Sizes are in mm: x forward from the middle of the wheelbase, z up from the floor.

- Carries one corner of a height-adjustable forearm pad, and guides its sliding tube.
- Foot: welded into a 25.3 hole in a 5 mm plate, at x 323; the plate's top is at z 160.
- Top: at x 107, z 808. A sleeve 22.58 in diameter and 95 long is pressed in, under a rim of 25.
- The sliding tube's foot, 21.4 across, comes down to z 401.
- An M16 plunger enters from the left at z 774. It screws into a boss 22 across, tapped M16 x 1.5, which is welded on over its hole.
- Rails welded on at z 516 and 798 keep the upper part upright. A third is welded to the inner side at z 286.
- A 2.5 mm cable, coiled 19 across, lies inside and leaves at the foot.
- Load: 530 N down at the foot.
- Indoors; 10 a year.

The foot stands 216 mm ahead of the sliding tube, so the post has to be cranked. One steel tube with two bends does it without a joint, and S235 welds to the plate and the rails.

The tube is 25 x 1.5. The crank's moment is 530 x 216 = 115 N m, and on 614 mm³ that makes 187 MPa, under the yield of 235. The 22 mm bore passes the cable's coil and the sliding foot.

Both bends have a 50 mm radius. The upper one ends at z 392, so the tube is straight where the sliding foot stops at 401.

The top is reamed to 22.5 for 97 mm: a press fit for the sleeve, 2 mm deeper than it reaches, with 1.25 mm of wall left. A 17 mm hole in the left wall alone clears the M16 plunger.

The part in CadQuery (millimetres):

```python
"""Left front post."""

import cadquery as cq

BEAM_H = 120
BEAM_Z = 35
BEAM_TOP = BEAM_Z + BEAM_H
PLATE_T = 5
POST_SINK = 4
POST_D, POST_WALL, POST_BEND_R = 25, 1.5, 50
POST_TOP = 808
FOOT_X = 323
FRONT_X, FRONT_KNEE, FRONT_CRANK = 107, 290, 355
FOOT_Z = BEAM_TOP + PLATE_T - POST_SINK
FRONT_POST = [(FOOT_X, 0, FOOT_Z), (FOOT_X, 0, FRONT_KNEE), (FRONT_X, 0, FRONT_CRANK), (FRONT_X, 0, POST_TOP)]
PAD_TOP, PAD_T, PAD_LOWEST, PAD_HIGHEST = 1025, 46, 900, 1200
PAD_DOWN, PAD_UP = PAD_TOP - PAD_LOWEST, PAD_HIGHEST - PAD_TOP
PAD_Z = PAD_TOP - PAD_T  # underside of the board
FRAME_T = 6
FRAME_Z = PAD_Z - FRAME_T
INNER_LEN = 400
OVERRUN = 1  # the stops lie so far past the end holes
SLEEVE_RIM = 3
SLEEVE_SEAT = 22.5
HEAD_LEN = FRAME_Z - PAD_DOWN - OVERRUN - POST_TOP - SLEEVE_RIM  # it meets the sleeve under the lowest setting
INNER_Z = FRAME_Z - HEAD_LEN - INNER_LEN
SLEEVE_LEN = POST_TOP - INNER_Z - PAD_UP - OVERRUN  # the foot meets it over the highest setting
SEAT_DEPTH = SLEEVE_LEN + 2
KNOB_Z = 774
KNOB_HOLE = 17

path = cq.Wire.makePolygon([cq.Vector(*p) for p in FRONT_POST]).fillet(POST_BEND_R)

post = (
    cq.Workplane("XY", origin=FRONT_POST[0])
    .circle(POST_D / 2)
    .circle(POST_D / 2 - POST_WALL)
    .sweep(path)
)

knob_hole = cq.Workplane("XZ", origin=(FRONT_X, 0, KNOB_Z)).circle(KNOB_HOLE / 2).extrude(-POST_D)
sleeve_seat = cq.Workplane("XY", origin=FRONT_POST[-1]).circle(SLEEVE_SEAT / 2).extrude(-SEAT_DEPTH)

result = post.cut(knob_hole).cut(sleeve_seat)
```
